Inside a steel pot, 780 turns of 0.37 mm enamelled wire need a former that also holds their two solder pins. From the pot's axis and groove floor, it slides over a 23 mm pole with a 0.5 mm root radius, inside a 45 mm bore, and may stand 19 mm high; resin poured from above must get underneath. Each pin is 9 mm long, with a knurled tail 1.1 mm across and 3 mm long, and takes a wrapped wire end. The pins lie 1.5 mm up, 2 mm either side of one radius and parallel to it, with outer ends at 21.5 mm. On that radius, at 14.2 mm, a floor hole 2.5 mm wide and 2.3 mm deep sets the angle. Wire ends are soldered in place, the coil reaches 90 °C, and 20,000 are made a year. Until the resin sets, nothing else holds the pins.

A 90 °C coil and thin walls point to PBT with 30 % glass, injection moulded. The bore is 23.4 mm at mid height and opens by 0.5° toward both ends, so two core pins can meet there. The barrel is 25.2 mm outside, which leaves 0.9 mm of wall at that waist.

Twenty-four layers build up 8.9 mm, and flanges 43.6 mm across and 12.5 mm apart hold them. Round the flanges a 0.7 mm ring stays open for resin and air. A 3.5 mm skirt lifts the lower flange clear of the pins and their wraps.

The pins press into a block in sockets of 1 ± 0.03 mm, so each knurl is 0.07 to 0.13 mm tight. A 1 mm core between the sockets thins the block. Two slots in the lower flange take the wire ends under the layers. Sockets and slots all run the same way, so one side slide forms them. A 2.3 mm peg, 2 mm long, fits the floor hole.

The model, in build123d:

```python
"""Bobbin."""

import functools
import math
from build123d import *

base_t = 6  # the pot's base, from its underside to the groove floor, where the bobbin's z = 0 lies
lead_z = 7.5  # the terminals' height above the pot's underside
peg_y = 14.2  # from the pot's axis; the bobbin's peg and its hole in the floor set the terminals' angle
bobbin_bore = 23.4  # at the waist where the core pins meet; 0.18 of play on the plated pole at worst
bore_draft = 0.5
bore_lead_in = 0.3  # also clears the pole's root radius
barrel_d = 25.2
flange_d = 43.6  # resin runs down and air up through the ring of 0.7 that this leaves
flange_t = 1  # the upper flange, at the barrel
lower_flange_t = 1.2  # at the barrel; it has draft on both faces
flange_draft = 1
flange_root_r = 0.2
skirt_h = 3.5  # the barrel below the lower flange: the winder's needle passes round the terminals here
coil_w = 12.5  # between the flanges
block_w = 8  # the terminal block, at its front
block_front = 15.5
block_core_w = 1  # the block is cored out between the terminals
socket_d = 1  # the terminals' holes
socket_lead_in = 0.3
tail_slot_w = 1.4  # at the lower flange's rim: each wire end crosses under the layers in a slot of its own
tail_slot_draft = 1
peg_d = 2.3
peg_length = 2
peg_lead_in = 0.5
coil_seat = skirt_h + lower_flange_t
bobbin_h = coil_seat + coil_w + flange_t
flange_taper = (flange_d - barrel_d) / 2 * math.tan(math.radians(flange_draft))
bore_mouth_r = bobbin_bore / 2 + bobbin_h / 2 * math.tan(math.radians(bore_draft))
terminal_x = 2  # either side of the radius through the peg
knurl_length = 3
shank_d = 1
enamelled_d = 0.37  # the magnet wire over its enamel, which sets the turns' spacing
solder_gap = 0.05  # a wrap springs open this much a side, and the solder fills it
wrap_r = (shank_d + enamelled_d) / 2 + solder_gap
tail_x = terminal_x + wrap_r
sides = (-terminal_x, terminal_x)


def circles(shape, radius, z):
    """The circular edges of that radius at that height."""
    return [e for e in shape.edges().filter_by(GeomType.CIRCLE)
            if abs(e.radius - radius) < 1e-3 and abs(e.arc_center.Z - z) < 1e-3]


@functools.cache
def make_bobbin():
    barrel, rim, coil_top = barrel_d / 2, flange_d / 2, coil_seat + coil_w
    with BuildPart() as bobbin:
        # Barrel and flanges: the bore has draft toward both ends, the flanges toward their rims
        with BuildSketch(Plane.XZ) as section:
            with BuildLine():
                Polyline((bobbin_bore / 2, bobbin_h / 2), (bore_mouth_r, 0), (barrel, 0), (barrel, skirt_h),
                         (rim, skirt_h + flange_taper), (rim, coil_seat - flange_taper), (barrel, coil_seat),
                         (barrel, coil_top), (rim, coil_top + flange_taper), (rim, bobbin_h),
                         (bore_mouth_r, bobbin_h), close=True)
            make_face()
            fillet([v for v in section.vertices() if abs(v.X - barrel) < 1e-3 and v.Y > 1e-3], flange_root_r)
            chamfer([v for v in section.vertices() if abs(v.X - bore_mouth_r) < 1e-3], bore_lead_in)
        revolve(axis=Axis.Z)
        # Terminal block, with draft toward its front
        with BuildSketch():
            root_w = block_w + 2 * block_front * math.tan(math.radians(flange_draft))
            Trapezoid(root_w, block_front, 90 - flange_draft, align=(Align.CENTER, Align.MIN))
            Circle(barrel - flange_root_r, mode=Mode.SUBTRACT)
        extrude(amount=skirt_h + lower_flange_t / 2)
        # Its two sockets, and the core between them
        with BuildSketch(Plane.XZ.offset(-block_front)):
            with Locations(*[(x, lead_z - base_t) for x in sides]):
                Circle(socket_d / 2)
            with Locations((0, skirt_h)):
                Rectangle(block_core_w, skirt_h - flange_t, align=(Align.CENTER, Align.MAX))
        extrude(amount=knurl_length, mode=Mode.SUBTRACT)
        mouths = [e for e in circles(bobbin, socket_d / 2, lead_z - base_t) if abs(e.arc_center.Y - block_front) < 1e-3]
        chamfer(mouths, socket_lead_in)
        # Slots for the wire ends
        with BuildSketch(Plane.XY.offset(skirt_h)):
            with Locations((-tail_x, rim), (tail_x, rim)):
                Trapezoid(tail_slot_w, rim, 90 - tail_slot_draft, rotation=180, align=(Align.CENTER, Align.MIN))
            Circle(barrel, mode=Mode.SUBTRACT)
        extrude(amount=2 * lower_flange_t, mode=Mode.SUBTRACT)
        # Peg
        with BuildSketch():
            with Locations((0, peg_y)):
                Circle(peg_d / 2)
        extrude(amount=-peg_length)
        chamfer(circles(bobbin, peg_d / 2, -peg_length), peg_lead_in)
    return bobbin.part


result = make_bobbin()
```
